- Fixed half of a sealable fastening: a meter cover hangs on it, and a latch locks into it.
- Datum: middle of the hasp at the shelf's top; x right, y forward from the cover's outer face, z up.
- Shelf: steel, flat from y = -6 backward; the hasp lies on top.
- Cover: 1.5 mm sheet, hung by a slot 41.6 wide whose top edge rests at z = 2. At the left the slot runs down to z = -19.5, from x = -21.3 to -17.3.
- Latch: 1.5 mm thick, its back at y = 0.7. Two tongues drop through the hasp within x = -9 to -3.5 and 9 to 15.
- The latch also has an upright ear, inner face at x = -20.3, with a 9 mm eye at y = 12, z = -10.5. A seal or an 8 mm padlock must stop it rising.
- Outdoors, with people prying. 10,000 a year.

The hasp is outdoors and rubbed by cover and latch, where paint would wear through. It is therefore 2 mm stainless 304, blanked in a compound die, with one ear formed on a multi-slide, then tumbled and passivated.

The plate is 40 mm wide. It runs 27 mm back from the cover's face for the welds and 19.5 mm forward. Its 2 mm thickness puts the top at the height where the cover hangs.

Two slots, 9 x 2.4 mm, take the tongues. They leave 0.9 mm in all round the latch's thickness, which limits rocking.

The left edge turns down into an ear 15 mm wide, small enough for the cover's slot to pass over. Its 9 mm eye lines up with the latch's, and the two ears lie 0.3 mm apart. A padlock through both is loaded in shear when someone lifts the latch.

The part in OpenSCAD (millimetres):

```openscad
// Meter hasp. Its left edge is turned down as an ear for the seal.
// Origin, x and z are the brief's; y runs the other way, backward from the cover's outer face

$fn = 96;

SHEET = 1.5;
BEND = 2;
HALF = SHEET / 2;
SHELF_Y = 362.5;
HASP_W = 40;
HASP_T = 2;
HASP_IN = 27;
HASP_SLOT = 2.4;
EYE = 9;
EYE_OUT = 12;
EYE_Y = 352;
EYE_W = 15;
WAVE = 0.7;

ear = (HASP_T - HASP_W) / 2;
root = HASP_T + BEND + 1 - HASP_W / 2;
eye = EYE_Y - SHELF_Y;
out = EYE_OUT + EYE_W / 2;
ear_r = 7;
eps = 0.01;

function arc(centre, r, from, to, steps = 24) =
    [for (i = [0 : steps])
        let (a = from + (to - from) * i / steps)
        centre + r * [cos(a), sin(a)]];

module rounded_rectangle(size, r) {
    offset(r = r) square([size[0] - 2 * r, size[1] - 2 * r], center = true);
}

// The cover's face crosses it at y = 0.
module hasp_plate(out, length, slots) {
    linear_extrude(HASP_T)
        difference() {
            translate([0, (HASP_IN - out) / 2])
                rounded_rectangle([HASP_W, HASP_IN + out], 5);
            for (x = slots)
                translate([x, -WAVE - HALF])
                    rounded_rectangle([length, HASP_SLOT], 1);
            // room for the ear and its bend
            translate([root - 6, -out])
                rounded_rectangle([12, 2 * EYE_W + 5], 1);
        }
}

// Bent sheet, seen along y
module ear_section() {
    centre = [ear + HASP_T / 2 + BEND, -BEND];
    bottom = eye - EYE_W / 2 - eps;
    polygon(concat(
        [[root + eps, HASP_T]],
        arc(centre, BEND + HASP_T, 90, 180),
        [[ear - HASP_T / 2, bottom], [ear + HASP_T / 2, bottom]],
        arc(centre, BEND, 180, 90),
        [[root + eps, 0]]
    ));
}

// Rounded lower corners and the eye, seen along x
module ear_outline() {
    difference() {
        hull() {
            for (y = [-out + ear_r, EYE_W - out - ear_r])
                translate([y, eye - EYE_W / 2 + ear_r]) circle(ear_r);
            translate([-out, 0]) square([EYE_W, HASP_T + eps]);
        }
        translate([-EYE_OUT, eye]) circle(d = EYE);
    }
}

module seal_ear() {
    intersection() {
        translate([0, EYE_W - out + eps, 0])
            rotate([90, 0, 0])
                linear_extrude(EYE_W + 2 * eps) ear_section();
        translate([-HASP_W / 2 - eps, 0, 0])
            rotate([90, 0, 90])
                linear_extrude(root + HASP_W / 2 + 3 * eps) ear_outline();
    }
}

union() {
    hasp_plate(out, 9, [-6, 12]);
    seal_ear();
}
```
